- Joins the roll shaft of a drone's camera mount to the flat plate that everything below hangs from.
- Datum: the shaft's axis and its free end.
- Shaft: 8 mm, sliding fit, with 20 mm of free length. A 3 mm cross hole lies 5 mm from the end.
- The plate's top face is 14.5 mm below the axis. It has four M3 clearance holes, 12 mm apart along the shaft and 32 mm apart across it, centred 10 mm from the shaft's end.
- The camera and the frame that carries it overhang forward and apply 1.8 N·m with the camera level, tipping the plate nose-down. The drive can apply 4.3 N·m about the shaft.
- No play is allowed, since it would show in the picture.
- 300 a year.

Play is the main enemy, so the hub both clamps the shaft and pins it. A 1 mm slit on one side and two M3 pinch screws take up the sliding fit, while a 3 mm pin carries the drive torque.

The foot must not gap under the camera's overhang. It is 20 mm long and 39 mm wide, held by four screws of about 500 N each. It starts to open at 2,000 N × 20 / 6 = 6.7 N·m, about three times the load with a tall camera looking straight down.

The foot is 5 mm thick for its threads. The stem above it is offset toward the slit, to make room for the pinch screws, and meets the foot in 4.5 mm radii that ease the stress.

It is milled from 6061: outline and reamed bore first, cross holes in a jig, and the slit last so that the bore stays round while it is reamed.

The part in FreeCAD (millimetres):

```python
"""Roll hub. Clamped and pinned to the roll shaft, which lies along x; four screws draw the plate against its foot.
The origin is on the shaft's axis at the hub's middle; the shaft's free end is at x = -10, and z points up."""

import math

import FreeCAD as App
import Part
from FreeCAD import Vector

M3 = 3
M3_CORE = 2.5
M3_CLEAR = 3.2
LEAD_IN = 0.4
CLAMP_H = 29
CLAMP_PITCH = 32
SMALL_BEARING = (8, 16, 5)
BLOCK_WAIST = 16
ROLL_HUB_L, ROLL_HUB_FOOT, ROLL_HUB_STEM, ROLL_HUB_ROOT = 20, (39, 5), (-7, 11), 4.5
ROLL_HUB_PITCH, ROLL_HUB_PIN, ROLL_HUB_SLIT, PINCH_Y, PINCH_THREAD = 12, 5, 1, 7.5, 8
SPRING_PIN_D = 3  # nominal diameter: that of the drilled hole


def grid(dx, dy, at=(0, 0)):
    """The corners of a rectangle."""
    return [(at[0] + i * dx / 2, at[1] + j * dy / 2) for i in (-1, 1) for j in (-1, 1)]


def rod(d, z0, z1, at):
    """Upright cylinders."""
    return [Part.makeCylinder(d / 2, abs(z1 - z0), Vector(x, y, min(z0, z1))) for x, y in at]


def bore(shape, d, z0, z1, at):
    return shape.cut(rod(d, z0, z1, at))


FOOT_SCREWS = grid(ROLL_HUB_PITCH, CLAMP_PITCH)
PINCH_SCREWS = [(side * ROLL_HUB_PITCH / 2, PINCH_Y) for side in (-1, 1)]


def roll_hub_section(x):
    """A stem on a wide foot, with the shaft at the origin."""
    (left, right), half, floor, top = ROLL_HUB_STEM, ROLL_HUB_FOOT[0] / 2, -CLAMP_H / 2, BLOCK_WAIST / 2
    step = floor + ROLL_HUB_FOOT[1]
    root = ROLL_HUB_ROOT
    mid = root * (1 - math.sqrt(0.5))  # from the sharp corner to the middle of the root's arc, in y and in z

    def points(*yz):
        return [Vector(x, y, z) for y, z in yz]

    stem = Part.makePolygon(points((right, step + root), (right, top), (left, top), (left, step + root)))
    left_root = Part.Arc(*points((left, step + root), (left - mid, step + mid), (left - root, step))).toShape()
    foot = Part.makePolygon(points((left - root, step), (-half, step), (-half, floor), (half, floor), (half, step), (right + root, step)))
    right_root = Part.Arc(*points((right + root, step), (right + mid, step + mid), (right, step + root))).toShape()
    return Part.Face(Part.Wire(stem.Edges + [left_root] + foot.Edges + [right_root]))


floor, top = -CLAMP_H / 2, BLOCK_WAIST / 2
part = roll_hub_section(-ROLL_HUB_L / 2).extrude(Vector(ROLL_HUB_L, 0, 0))
part = part.cut(Part.makeCylinder(SMALL_BEARING[0] / 2, ROLL_HUB_L, Vector(-ROLL_HUB_L / 2, 0, 0), Vector(1, 0, 0)))
part = part.makeChamfer(LEAD_IN, [e for e in part.Edges if isinstance(e.Curve, Part.Circle) and e.isClosed()])
part = part.cut(Part.makeBox(ROLL_HUB_L, ROLL_HUB_STEM[1], ROLL_HUB_SLIT, Vector(-ROLL_HUB_L / 2, 0, -ROLL_HUB_SLIT / 2)))
part = bore(part, M3_CLEAR, 0, top, PINCH_SCREWS)
part = bore(part, M3, -PINCH_THREAD, 0, PINCH_SCREWS)
part = bore(part, M3_CORE, floor, 0, PINCH_SCREWS)
part = bore(part, M3, floor, 0, FOOT_SCREWS)
part = bore(part, SPRING_PIN_D, floor, top, [(-ROLL_HUB_PIN, 0)])

result = part.removeSplitter()
Part.show(result)
```
